- Job: lets a bare finger reset a desk electronics box. Its face is flush with the wall at rest, so a flat object can't press it.
- Datum: the opening's axis, at the outer wall face.
- Opening: obround, 11 wide x 6 mm high, running 7 mm inwards to a flat inner face. The button goes in from inside and must not fall out.
- Behind it: a rubber cushion, 6 x 3 x 1.5 mm, stuck to the button on the axis. The cushion's far side rests on a switch plunger 9.3 mm from the datum and returns the button.
- End stop: the edge of a circuit board, 8.7 mm from the datum and 2.35 to 3.55 mm below the axis.
- Motion: the switch clicks after about 0.56 mm; the stop must come later.
- Load: 50 N from a thumb, also off centre.
- Looks: matches a grey anodised aluminium case.
- 50,000 a year.

To match the case, the button is 6061-T6, milled from flat bar, tumbled and anodised.

The shank is 10.84 x 5.84 mm, which leaves 0.08 mm a side, and 7 mm long so that its face lies flush. Pressed 5 mm off centre, with 5.8 mm of guide left at the end of the stroke and a friction of 0.3, it loses 2 x 0.3 x 5 / 5.8 = 52% of the push to friction. It drags but does not jam.

A flange 1 mm larger than the opening all round keeps it in. At 0.8 mm thick, the flange leaves 0.9 mm to the board's edge, so the click comes first, and the cushion just reaches the plunger. The stop bears partly behind the shank. If all 50 N fell on the board's lower corner, 0.63 mm outside the shank, a 5 mm wide strip of flange would see about 59 MPa, far below yield. A 0.3 mm chamfer breaks the front edge.

The part in OpenSCAD (millimetres):

```openscad
// Reset button. z = 0 is the flange's front.

$fn = 96;

LENGTH = 80;
EDGE = 0.3;
POST_X = 33;
BUTTON_W = 11;
BUTTON_H = 6;
BUTTON_PLAY = 0.08;
GUIDE_L = LENGTH / 2 - POST_X;
FLANGE = 1;
FLANGE_T = 0.8;

eps = 0.01;

module slot(length, width) {
    hull()
        for (side = [-1, 1])
            translate([side * (length - width) / 2, 0])
                circle(d = width);
}

module button() {
    w = BUTTON_W - 2 * BUTTON_PLAY;
    h = BUTTON_H - 2 * BUTTON_PLAY;
    // sinks into the flange by eps
    translate([0, 0, -eps])
        hull() {
            linear_extrude(GUIDE_L - EDGE + eps)
                slot(w, h);
            linear_extrude(GUIDE_L + eps)
                slot(w - 2 * EDGE, h - 2 * EDGE);
        }
}

module flange() {
    translate([0, 0, -FLANGE_T])
        linear_extrude(FLANGE_T)
            slot(BUTTON_W + 2 * FLANGE, BUTTON_H + 2 * FLANGE);
}

union() {
    button();
    flange();
}
```
